We need 6,000 small parts a year that lock onto the end of a toy car's axle by hand. Four on each car keep the wheels on; two more serve as journals, turning in an 18.5 mm hole in a 3 mm plate under 1.2 N. The axle is a cross of two strips, each 3 mm thick and 11 mm wide, on the part's own centre line. One strip is plain there. The other is split into two sprung legs with a 0.3 mm barb on each outer edge; the barbs' shoulders stand 3.8 mm beyond the part's seat at a wheel and 3.25 mm at a journal. A turning car pushes a wheel sideways with about 0.4 N.

One piece can do both jobs if its rim suits the bearing hole. It is an 18 mm disc, which runs in the 18.5 mm hole with 0.25 mm of play all round. Laser-cut 3 mm plywood fits under the barbs at both places.

The cross-shaped hole treats the two strips differently. Along the plain strip it is 10.92 mm long and grips. Along the barbed strip it is 11 mm: the legs spring in as the disc passes, then each barb stands 0.3 mm over the face. A longer slot there would let the barbs slip back through.

About 3.3 mm of wood remains between the hole's corners and the rim. The journal's 1.2 N is spread over an 18 mm diameter, so wear is a matter of wax and not of strength.

The model, in CadQuery:

```python
"""Hub cap. It snaps behind a strip's barbs, and keeps the wheel on; the inner journal of a front axle is one too."""

import cadquery as cq

T = 3  # sheets sanded to +-0.1; slots are cut to the thickness measured on each batch
GRIP = 0.08  # a mortise is this much shorter than its tab
BARB = 0.3
AXLE_W = 11
DISC_D = 18


def axle_hole(caught=False):
    """It grips the blade, which lies along y, and passes the fork's barbs unless these are to catch it."""
    blade = cq.Workplane("XY").rect(T, AXLE_W - GRIP).extrude(T)
    fork = cq.Workplane("XY").rect(AXLE_W if caught else AXLE_W + 2 * BARB + 0.2, T).extrude(T)
    return blade.union(fork)


d = DISC_D
caught = True

disc = cq.Workplane("XY").circle(d / 2).extrude(T).cut(axle_hole(caught))

result = disc
```
